A plastic brush holder lies on a cast motor bracket and must be held down so that a key on its underside stays in its pocket. The key takes the brush spring's 3 N push; this part only keeps the holder seated, against vibration.

Datum: midway between two screw bosses, at the height of their faces.
- Bosses: 12.5 mm either side of the datum, 6.8 mm across at their faces, tapped M3. Pan-head screws, 5.6 mm across the head.
- Holder: 13.4 mm wide, passing between the bosses; its sides slope in to 9.4 mm across the top. Its top stands 10.2 mm above their faces, give or take 0.15 mm.
- The seat under the holder runs from 7 mm on the commutator side to 6.5 mm on the outer side. Press within that length, or the holder tips.
- The bracket's arms stand 5.3 mm from the datum on the commutator side. The cooling cap's two latch ears come down either side of the holder, 15.4 mm apart, outside whatever holds it.
- The owner removes it with a screwdriver at each brush change.
- Damp workshop air.
- 400,000 a year.

A bent strap over the holder does this with two screws. I make it from 0.8 mm DC01 steel, blanked, pierced and bent in a progressive die, then zinc plated against damp. All bends have an inner radius of one thickness, which this soft steel takes without cracking.

Height decides the fit. The space under the bridge is 9.9 mm, 0.15 mm less than the lowest holder, so the screws always pull a new strap down onto the plastic and it bends to make up the difference, 0.15 to 0.45 mm. No shim is needed. At 0.45 mm each screw pulls with about 56 N, 7.8 mm out from the edge of the holder's top, which makes some 410 MPa in the bridge; DC01 yields at 280 MPa or less. The strap therefore keeps some set and could sit loose on a lower holder, so a new holder needs a new strap.

The legs are 13.7 mm apart, 0.15 mm clear of the holder on each side, and 15.3 mm over their outsides, 0.05 mm clear of each of the cap's ears, which can spring that little if the strap sits off centre. The strap is 10 mm wide, centred on the bosses, so it presses from 5 mm on one side to 5 mm on the other, inside the seat and 0.3 mm clear of the bracket's arms. Holes of 3.4 mm give the M3 screws some play, and the outer corners are rounded to 1.5 mm for the owner's fingers.

The part in build123d (millimetres):

```python
"""Brush strap."""

from build123d import *

SHEET = 0.8  # thickness of the strap
BRUSH_Z = -23
CASE_HIGH = 15.4
CASE_HALF = 6.7
CASE_TOP = BRUSH_Z - CASE_HIGH / 2
STRAP_Y = 12.5
STRAP_Z = -20.5
STRAP_W = 10
STRAP_HALF = 16.5
STRAP_HOLE = 3.4
STRAP_CORNER = 1.5
STRAP_PINCH = 0.3  # the strap is this much too low, so that its screws bed it on a case of any height
STRAP_HIGH, STRAP_LEG = STRAP_Z - CASE_TOP - STRAP_PINCH, CASE_HALF + 0.15
STRAP = [(-STRAP_HALF, 0), (-STRAP_LEG, 0, 2 * SHEET), (-STRAP_LEG, STRAP_HIGH, SHEET),
         (STRAP_LEG, STRAP_HIGH, SHEET), (STRAP_LEG, 0, 2 * SHEET), (STRAP_HALF, 0)]


def rounded_line(corners, close):
    """A line through corners (x, y) or (x, y, radius)."""
    wire = Wire.make_polygon([c[:2] for c in corners], close=close)
    with BuildLine() as line:
        add(wire)
        for x, y, radius in (c for c in corners if len(c) == 3):
            fillet(line.vertices().sort_by_distance((x, y))[0], radius)
    return line.wire()


def folded(corners, thick):
    """The section of a bent strip, whose material lies left of the line."""
    with BuildSketch() as section:
        with BuildLine():
            add(rounded_line(corners, False))
            offset(amount=thick, side=Side.LEFT)
        make_face()
    return section.sketch


with BuildPart() as strap:
    with BuildSketch(Plane.YZ):
        add(folded(STRAP, SHEET))
    extrude(amount=STRAP_W / 2, both=True)
    corners = strap.edges().filter_by(Axis.Z).group_by(Axis.Y)
    fillet(corners[0] + corners[-1], STRAP_CORNER)
    with GridLocations(1, 2 * STRAP_Y, 1, 2):
        Hole(STRAP_HOLE / 2)

result = strap.part
```
